Fixed foot on which a robot arm turns and where its cables enter. Datum: middle of the sole, z up, x rearward, mm.

- Floor: M20 anchors at (±178, ±228) and (±228, ±178); 12 dowels at (200, 200) and (−200, −200); M24 levelling screws at (±218, ±218).
- Turning unit, z 205: spigot 370, sixteen M12 on 412 from 11.25°, dowel 10 at −45°, O-ring 380; 340 clear for screws from below.
- Tube plate, from below, z 165: pilot 398, eight M8 on 376.
- Bottom cover, z 9: 472, eight M5 on 458 from 22.5°.
- Connector panel, x 400, z 105: 272 × 182, six M6 on 248 × 158.
- Cable insert, x 261, z 70: 72 × 20.
- Stop block, z 215: M16 at (350, ±46), dowels 16 at (310, ±25).
- M8 earth screw, M10 × 1 grease drain.
- 15 kN m overturning, 22 kN on the stop.
- 300 yearly.

The base has to be stiff and hollow, and carries seats on its top, underside and rear. At 300 a year a sand casting in ductile iron gives that in one piece.

The body is a cone, 252 mm in radius at the sole and 222 at the top, with a 28 mm wall. Where it measures about 460 outside and 404 inside, 15 kN m gives only 4 MPa, and less than twice that beside the cable opening at the rear, so stiffness sets the wall. Four feet, 30 thick and faced to 28 under the anchors' heads, carry the anchors outside the cone, and six ribs tie them to it. The connector box takes the place of the two rear ribs.

The bell is open below, so one core forms it, and the tube plate and bottom cover go in from there. Its throat is 352, which passes the screws of the turning unit. The sole, cover seat and tube plate seat are milled from below, the unit's spigot bore and the stop pad from above. The stop's dowel holes are finished together with the block, since both dowels share its load.

The model, in CadQuery:

```python
"""Base."""

import math
import cadquery as cq

STOCK = 3  # on the machined faces of castings
DRAFT = 2
LEAD_IN = 0.5
PITCH = {5: 0.8, 6: 1, 8: 1.25, 12: 1.75, 16: 2}
O_CORD, O_GROOVE_W, O_GROOVE_H = 3, 4, 2.3
PLUG_M = 10

REDUCER_BODY_D = 370
CASE_BOLTS = (16, 412, 12)  # count, circle, thread
CASE_DOWEL = (10, 412, -45)  # diameter, circle, angle
BASE_H, BASE_R, BASE_TOP_R, BASE_WALL, BASE_RIM_Z = 205, 252, 222, 28, 165
FOOT_H, FOOT_OUTLINE = 28, [(190, 78), (264, 112, 22), (264, 264, 45), (112, 264, 22), (78, 190)]
RIB_T, RIB_ANGLE, RIB_OUTLINE = 14, 29, [(225, 18), (289, 18), (214, 176), (214, 150)]
ANCHOR_D, ANCHOR_PITCH, JACK_PITCH, DOWEL_PITCH, JACK_LIFT = 22, (356, 456), 436, 400, 8
EARTH_BOSS, BASE_DRAIN = (-264, 78, 50), (226, 112.5, 176)  # x, z, diameter; radius, angle, z
BOX_X, BOX_W, BOX_H, BOX_WALL, TUNNEL_W, TUNNEL_H = (246, 400), 300, 212, 12, 210, 170
WINDOW, WINDOW_Z = (220, 130), 105
PANEL = (272, 182)
PANEL_SCREWS = (248, 158)
FLOOR_PLATE_D = 398
FLOOR_PCD = 376
FLOOR_PILOT = 10
BASE_THROAT = 352
SOLE_COVER_D = 472
SOLE_COVER_Z = 9
SOLE_PCD = 458
SLACK_Z = 70
STOP_X = 344
STOP_Z = 215
STOP_SIZE = ((-54, 24), 130, 50)
STOP_SCREWS = (6, 46)
STOP_DOWELS = (-34, 25, 16)
GLAND_D = 72
GLAND_L = 20


def outline(points):
    """A polygon; a third number rounds that corner."""
    ends = [p[:2] for p in points]
    sketch = cq.Sketch().polygon([*ends, ends[0]])
    for u, v, r in [p for p in points if len(p) > 2]:
        sketch = sketch.reset().vertices(cq.NearestToPointSelector((u, v, 0))).fillet(r)
    return sketch.reset()


def rounded(w, h, r):
    return cq.Sketch().rect(w, h).vertices().fillet(r).reset()


def spin(profile, plane="XZ"):
    """Revolves an (r, z) profile about the plane's upright axis."""
    return cq.Workplane(plane).polyline(profile).close().revolve(360, (0, 0, 0), (0, 1, 0))


def block(x, y, z):
    """A box between two values on each axis."""
    return cq.Workplane("XY", origin=(x[0], y[0], z[0])).box(x[1] - x[0], y[1] - y[0], z[1] - z[0], centered=False)


def turned(part, angles):
    """Copies of a part, turned about the Z axis."""
    return part.newObject([part.val().moved(cq.Location((0, 0, 0), (0, 0, 1), angle)) for angle in angles])


def join(body, part, where=lambda p: True):
    """Adds a part and selects the seams that it leaves, or those of them that lie where it says."""
    faces = cq.Compound.makeCompound(part.faces().vals())
    rims = cq.Compound.makeCompound(part.edges().vals())

    def is_seam(edge):
        p = edge.positionAt(0.5)
        spot = cq.Vertex.makeVertex(p.x, p.y, p.z)
        return where(p) and faces.distance(spot) < 0.01 < rims.distance(spot)

    return body.union(part).edges().filter(is_seam)


def plain(d, depth, over=0.5):
    """A hole with a flat floor; over is the metal or air above the mouth that the tool passes."""
    return [(0, over), (d / 2, over), (d / 2, -depth), (0, -depth)]


def tapped(d, depth):
    """A thread is drawn to its full depth, without the drill's run-out."""
    core = round(d - PITCH[d] + 0.01, 1) / 2
    return [(0, 0.5), (d / 2, 0.5), (d / 2, -depth), (core, -depth), (0, -depth - core * math.tan(math.radians(20)))]


def dowel(d, depth):
    core = (d - (0.3 if d <= 13 else 0.5)) / 2
    floor = depth + 2
    return [(0, 0.5), (d / 2, 0.5), (d / 2, -depth), (core, -depth), (core, -floor),
            (0, -floor - core * math.tan(math.radians(20)))]


def bore(d, fit):
    """A bore that locates: fit is the height of its mouth, which has a lead-in."""
    r = d / 2
    return [(0, 0), (r, 0), (r, fit - LEAD_IN), (r + LEAD_IN + 0.2, fit + 0.2), (0, fit + 0.2)]


def above_floor(p):
    return p.z > 0


# The outer skin
skin = spin([(0, -STOCK), (BASE_R, -STOCK), (BASE_TOP_R, BASE_H + STOCK), (0, BASE_H + STOCK)])

foot = (
    cq.Workplane("XY", origin=(0, 0, -STOCK))
    .placeSketch(outline(FOOT_OUTLINE))
    .extrude(FOOT_H + STOCK + 2, taper=DRAFT)
    .faces(">Z")
    .edges()
    .filter(lambda e: e.positionAt(0.5).Length > BASE_TOP_R)
    .fillet(4)
)
skin = join(skin, turned(foot, (0, 90, 180, 270)), above_floor).fillet(8)

rib = (
    cq.Workplane("XZ", origin=(0, RIB_T / 2, 0))
    .polyline(RIB_OUTLINE)
    .close()
    .extrude(RIB_T)
    .edges()
    .filter(lambda e: e.Length() > 150)
    .fillet(RIB_T / 2 - 1)
)
# the box stands in place of the two rear ribs
turns = [quarter + side * RIB_ANGLE for quarter in (90, 180, 270) for side in (1, -1)]
skin = join(skin, turned(rib, turns)).chamfer(1.5)  # the roots of ribs and boss are bevelled, not rounded

earth_boss = spin(
    [(0, -40), (EARTH_BOSS[2] / 2 + 2, -40), (EARTH_BOSS[2] / 2 + 0.125, -2.497), (EARTH_BOSS[2] / 2 - 2.5, 0), (0, 0)],
    cq.Plane((EARTH_BOSS[0], 0, EARTH_BOSS[1]), (0, 1, 0), (0, 0, 1)),
)
skin = join(skin, earth_boss).chamfer(3)

for x, w, h in ((BOX_X, BOX_W, BOX_H), ((150, BOX_X[0] + 40), TUNNEL_W, TUNNEL_H)):
    box = (
        cq.Workplane("XY", origin=(sum(x) / 2, 0, -STOCK))
        .placeSketch(rounded(x[1] - x[0], w, 12))
        .extrude(h + STOCK, taper=1)
        .faces(">Z")
        .edges()
        .fillet(8)
    )
    skin = join(skin, box, above_floor).fillet(2.5)

panel = cq.Workplane("YZ", origin=(BOX_X[1], 0, WINDOW_Z)).placeSketch(rounded(*PANEL, 10)).extrude(-BOX_WALL - 8)
stop_pad = block((STOP_X + STOP_SIZE[0][0] - 6, STOP_X + STOP_SIZE[0][1] + 6), (-70, 70), (BOX_H - 4, STOP_Z + STOCK))
skin = skin.union(panel).union(stop_pad)

# The cored casting
lean = (BASE_R - BASE_TOP_R) / BASE_H
rim, step, seat = BASE_RIM_Z - STOCK, BASE_RIM_Z - FLOOR_PILOT, FLOOR_PLATE_D / 2 - STOCK
core = spin([(0, -10), (BASE_R - BASE_WALL + 1, -10), (BASE_R - BASE_WALL - lean * step, step), (seat, step), (seat, rim),
             (BASE_THROAT / 2, rim), (BASE_THROAT / 2, BASE_H + 10), (0, BASE_H + 10)])

GLAND_X = BOX_X[0] + BOX_WALL + 3  # in the back wall of the box, which it seals
gland = cq.Workplane("YZ", origin=(GLAND_X + 1, 0, SLACK_Z)).circle(GLAND_D / 2).extrude(-GLAND_L - 2)
tunnel_core = block(
    (150, GLAND_X - GLAND_L),
    (BOX_WALL - TUNNEL_W / 2, TUNNEL_W / 2 - BOX_WALL),
    (FOOT_H - 4, TUNNEL_H - BOX_WALL - 4),
).edges("|Z").fillet(8)
box_core = block(
    (GLAND_X, BOX_X[1] - 20),
    (BOX_WALL + 3 - BOX_W / 2, BOX_W / 2 - BOX_WALL - 3),
    (BOX_WALL, BOX_H - BOX_WALL - 3),
).edges("|Z").fillet(8)
window = cq.Workplane("YZ", origin=(BOX_X[1] - 40, 0, WINDOW_Z)).placeSketch(rounded(*WINDOW, 8)).extrude(80)

STOP_AT = (STOP_X, 0, STOP_Z)
STOP_BOLTS = [(STOP_SCREWS[0], side * STOP_SCREWS[1]) for side in (1, -1)]
STOP_PINS = [(STOP_DOWELS[0], side * STOP_DOWELS[1]) for side in (1, -1)]

casting = (
    skin.cut(core)
    .cut(gland)
    .cut(tunnel_core)
    .cut(box_core)
    .cut(window)
    .union(cq.Workplane("XY", origin=STOP_AT).pushPoints(STOP_BOLTS).circle(16).extrude(-40))
    .union(cq.Workplane("XY", origin=STOP_AT).pushPoints(STOP_PINS).circle(16).extrude(-26))
)

# The machined faces and holes
sole = cq.Workplane("XY", origin=(70, 0, 0)).rect(730, 600).extrude(-STOCK - 1)
stop_face = cq.Workplane("XY", origin=(STOP_X + sum(STOP_SIZE[0]) / 2, 0, STOP_Z)).rect(110, 170).extrude(STOCK + 1)
grease_drain = (
    cq.Workplane("YZ", origin=(BASE_THROAT / 2 - 1, 0, BASE_DRAIN[2]))
    .circle(PLUG_M / 2)
    .extrude(BASE_DRAIN[0] - BASE_THROAT / 2 + 4)
    .rotate((0, 0, 0), (0, 0, 1), BASE_DRAIN[1])
)
base = casting.cut(sole, clean=False).cut(stop_face, clean=False).cut(grease_drain, clean=False)

ANCHORS = [(i * w / 2, j * h / 2) for w, h in (ANCHOR_PITCH, ANCHOR_PITCH[::-1]) for i in (-1, 1) for j in (-1, 1)]
JACKS = [(i * JACK_PITCH / 2, j * JACK_PITCH / 2) for i in (-1, 1) for j in (-1, 1)]
groove_r = (380 + O_CORD - O_GROOVE_W) / 2


def up(z):
    return cq.Workplane("XY", origin=(0, 0, z))


def down(z):
    return cq.Workplane("YX", origin=(0, 0, z))


BASE_CUTS = [
    # sole cover seat and threads
    ([(0, 0), (SOLE_COVER_D / 2 + 1, 0), (SOLE_COVER_D / 2 + 1, SOLE_COVER_Z + 0.5), (0, SOLE_COVER_Z + 0.5)],
     down(SOLE_COVER_Z)),
    (tapped(5, 10), down(SOLE_COVER_Z).polarArray(SOLE_PCD / 2, 22.5, 360, 8)),
    # floor plate seat and threads
    (bore(FLOOR_PLATE_D, FLOOR_PILOT), down(BASE_RIM_Z)),
    (tapped(8, 13), down(BASE_RIM_Z).polarArray(FLOOR_PCD / 2, 0, 360, 8)),
    # dowel holes
    (dowel(12, 18), down(0).pushPoints([(side * DOWEL_PITCH / 2, side * DOWEL_PITCH / 2) for side in (1, -1)])),
    # ring face, reducer spigot, ring groove, ring threads and case dowel
    ([(0, 0), (BASE_TOP_R + 5, 0), (BASE_TOP_R + 5, STOCK + 1), (0, STOCK + 1)], up(BASE_H)),
    (bore(REDUCER_BODY_D, 18), up(BASE_H - 18)),
    ([(groove_r, -O_GROOVE_H), (groove_r + O_GROOVE_W, -O_GROOVE_H), (groove_r + O_GROOVE_W, 0.5), (groove_r, 0.5)],
     up(BASE_H)),
    (tapped(CASE_BOLTS[2], 22), up(BASE_H).polarArray(CASE_BOLTS[1] / 2, 180 / CASE_BOLTS[0], 360, CASE_BOLTS[0])),
    (dowel(CASE_DOWEL[0], CASE_DOWEL[0]), up(BASE_H).polarArray(CASE_DOWEL[1] / 2, CASE_DOWEL[2], 360, 1)),
    # stop threads and dowels
    (tapped(16, 26), cq.Workplane("XY", origin=STOP_AT).pushPoints(STOP_BOLTS)),
    (dowel(STOP_DOWELS[2], STOP_DOWELS[2]), cq.Workplane("XY", origin=STOP_AT).pushPoints(STOP_PINS)),
    # anchor and levelling seats and holes
    (plain(40, 2), up(FOOT_H + 2).pushPoints(ANCHORS)),
    (plain(38, JACK_LIFT), up(FOOT_H + 2).pushPoints(JACKS)),
    (plain(ANCHOR_D, FOOT_H + 1, 2.5), up(FOOT_H).pushPoints(ANCHORS)),
    (plain(24, FOOT_H + 1, 2.5), up(FOOT_H).pushPoints(JACKS)),
    # panel threads
    (tapped(6, 12),
     cq.Workplane("YZ", origin=(BOX_X[1], 0, WINDOW_Z)).rarray(PANEL_SCREWS[0] / 2, PANEL_SCREWS[1], 3, 2)),
    # earth thread, for the bonding strap of the cell
    (tapped(8, 14), cq.Workplane("ZY", origin=(EARTH_BOSS[0], 0, EARTH_BOSS[1]))),
]

for profile, places in BASE_CUTS:
    cutter = spin(profile).val()
    base = base.cut(places.eachpoint(lambda loc: cutter.moved(loc), useLocalCoordinates=True), clean=False)

result = base
```
